For a 12 mm servo motor we need the pinion on its shaft. Zero is the motor's mounting face.

The shaft is 1.0 mm in diameter and ends at 2.5 mm; a fixed boss round it rises to 0.7 mm. The mating wheel is acetal with 40 teeth, module 0.3, 20 degrees, no profile shift, and its axis is 7.2 mm from the shaft. Counting its float, that wheel can lie anywhere between 1.0 and 2.5 mm. The reduction is to be 5.71. The pinion turns inside a fixed hole that narrows to 3.45 mm.

Top speed is 19,500 rpm and stall torque 4.3 mN m. The shaft can be supported from behind during fitting. Quantity: 5,000 a year.

A ratio of 5.71 with a 40-tooth wheel means 7 teeth. So few would be badly undercut at 20 degrees, so the profile is shifted outwards by half a module. That also fills the 7.2 mm centre distance. The tips come to 2.92 mm, which leaves about 0.27 mm all round in the hole.

The load is light, about 4 N on a tooth, and the mate is plastic. Brass is strong enough, and is easy to turn from rod, ream and hob at this size.

The bore is 0.985 mm, a press of 0.015 mm on the shaft, with 0.33 mm of metal left under the teeth. At 1.65 mm long and flush with the shaft's end, the pinion reaches from 0.85 to 2.5 mm. It covers the wheel wherever that floats and stays 0.15 mm off the boss. Small chamfers at both ends of the bore help it start.

CAD program (FreeCAD, mm):

```python
"""Motor pinion; origin at its lower end, which sits 0.85 above the motor's mounting face."""

import math
import FreeCAD as App
import Part
from FreeCAD import Vector


class Gear:
    """Involute spur teeth. thinning: taken off each tooth for backlash; topping: taken off the tips."""

    def __init__(self, module, teeth, pressure_angle, shift, thinning, topping=0):
        self.module = module
        self.teeth = teeth
        self.pressure_angle = pressure_angle
        self.shift = shift
        self.thinning = thinning
        self.topping = topping

    @property
    def pitch_r(self):
        return self.module * self.teeth / 2

    @property
    def base_r(self):
        return self.pitch_r * math.cos(math.radians(self.pressure_angle))

    @property
    def running_r(self):
        return self.pitch_r + self.module * self.shift

    @property
    def tip_r(self):
        return self.running_r + self.module - self.topping

    @property
    def root_r(self):
        return self.running_r - 1.25 * self.module

    def half_tooth(self, r):
        """Half the angle that a tooth spans at radius r."""
        alpha, at_r = math.radians(self.pressure_angle), math.acos(min(self.base_r / r, 1))
        thickness = self.module * (math.pi / 2 + 2 * self.shift * math.tan(alpha)) - self.thinning
        return math.degrees(thickness / (2 * self.pitch_r) + math.tan(alpha) - alpha - math.tan(at_r) + at_r)


MOTOR_PINION = Gear(0.3, 7, 20, 0.5, 0.01, 0.04)
BREAK = 0.1  # chamfer on small turned edges
MOTOR_SHAFT_D = 1
MOTOR_PINION_L, MOTOR_PINION_PRESS = 1.65, 0.015

Z_AXIS = Vector(0, 0, 1)


def polar(r, angle):
    return Vector(r * math.cos(math.radians(angle)), r * math.sin(math.radians(angle)), 0)


def turned(profile):
    """Round piece from its half section (radius, height)."""
    points = [Vector(r, 0, z) for r, z in profile]
    section = Part.Face(Part.makePolygon(points + points[:1]))
    return section.revolve(Vector(0, 0, 0), Z_AXIS, 360)


def spline(points):
    curve = Part.BSplineCurve()
    curve.interpolate(points)
    return curve.toShape()


def tooth_gaps(gear, length):
    """All the gaps of a gear, with a tooth on +x."""
    half_pitch = 180 / gear.teeth
    foot, top = max(gear.base_r, gear.root_r + 0.25 * gear.module), gear.tip_r + 0.01
    radii = [foot + (top - foot) * (k / 4) ** 1.5 for k in range(5)]
    left, right = [
        [polar(r, side * (half_pitch - gear.half_tooth(r))) for r in radii]
        for side in (1, -1)
    ]
    outside = Vector(top + gear.module, 0, 0)
    outline = Part.Wire([
        spline(left),
        Part.LineSegment(left[-1], outside).toShape(),
        Part.LineSegment(outside, right[-1]).toShape(),
        spline(right),
        Part.Arc(right[0], Vector(gear.root_r, 0, 0), left[0]).toShape(),
    ])
    gap = Part.Face(outline).extrude(Vector(0, 0, length))
    return [gap.rotated(Vector(0, 0, 0), Z_AXIS, (2 * i + 1) * half_pitch) for i in range(gear.teeth)]


def pinion_profile(gear, length):
    """Outside of a pinion's blank."""
    return [
        (gear.tip_r - BREAK, 0),
        (gear.tip_r, BREAK),
        (gear.tip_r, length - BREAK),
        (gear.tip_r - BREAK, length),
    ]


def pinion(gear, length, bore_d):
    bore_r = bore_d / 2
    bore = [(bore_r + BREAK, length), (bore_r, length - BREAK), (bore_r, BREAK), (bore_r + BREAK, 0)]
    blank = turned([*pinion_profile(gear, length), *bore])
    # the blank's seam goes in a gap, to keep each tooth tip in one piece
    blank.rotate(Vector(0, 0, 0), Z_AXIS, 180 / gear.teeth)
    return blank.cut(tooth_gaps(gear, length))


MOTOR_PINION_SIZES = (MOTOR_PINION, MOTOR_PINION_L, MOTOR_SHAFT_D - MOTOR_PINION_PRESS)

result = pinion(*MOTOR_PINION_SIZES)
Part.show(result)
```
